A conductor must carry 57.7 A, and 1.28 kA for 2 s in a fault, through each of a transformer's four 400 V bushings, from nitrogen over the oil to an outdoor M12 terminal. Measured from the cover's top, the unground porcelain stack, bored 14 mm, is clamped between nut seats at +97 and −37 mm with 12 N·m; a rubber seal of 11.5 mm bore grips the conductor from +73 to +80 mm, and a 5 mm cross pin at −28 mm lies in a notch of the porcelain and stops it turning. Above the upper seat go two M12 nuts and two washers, 26.6 mm together, with the customer's lugs between them, and below the lower seat a stack of nuts, washers and cable lug 37.1 mm high; 6,000 are needed a year.

This is both a conductor and a tie bolt, so I use drawn 12 mm brass bar, 232 mm long, threaded at both ends and tinned for its lugs.

The weakest section is at the 5 mm pin hole, where 55 mm² is left. The nuts pull with about 12/(0.2 × 0.012) = 5 kN, which gives 5,000/55 = 91 MPa there. The same section carries 57.7/55 = 1.05 A/mm² in service and 1,280/55 = 23 A/mm² for the 2 s of a fault.

The upper thread starts at +93 mm and the lower one at −33 mm, each 4 mm inside its nut seat, so the nuts still close if the porcelain stack comes out short. Between them the bar stays plain, and the seal grips a smooth drawn surface instead of a thread. The top end stands 57 mm above its seat, which leaves about 30 mm for lugs. The bottom end passes the last nut by 3.9 mm.

The model, in build123d:

```python
"""LV stud."""

from build123d import *

LV_TIP = 154
LV_STUD_END = -78
LV_PIN_Z = -28
STEM_D = 12
STEM_PITCH = 1.75
STEM_PIN_D = 5
UP = (Align.CENTER, Align.CENTER, Align.MIN)


def lead_in(pitch):
    """The chamfer that starts an outside thread below its root."""
    return round(0.7 * pitch, 1)


foot = LV_STUD_END
tip = LV_TIP
pin_z = LV_PIN_Z

with BuildPart() as part:
    with Locations((0, 0, foot)):
        Cylinder(STEM_D / 2, tip - foot, align=UP)
    chamfer(part.edges().filter_by(GeomType.CIRCLE), lead_in(STEM_PITCH))
    with Locations(Plane.YZ), Locations((0, pin_z)):
        Hole(STEM_PIN_D / 2)

result = part.part
```
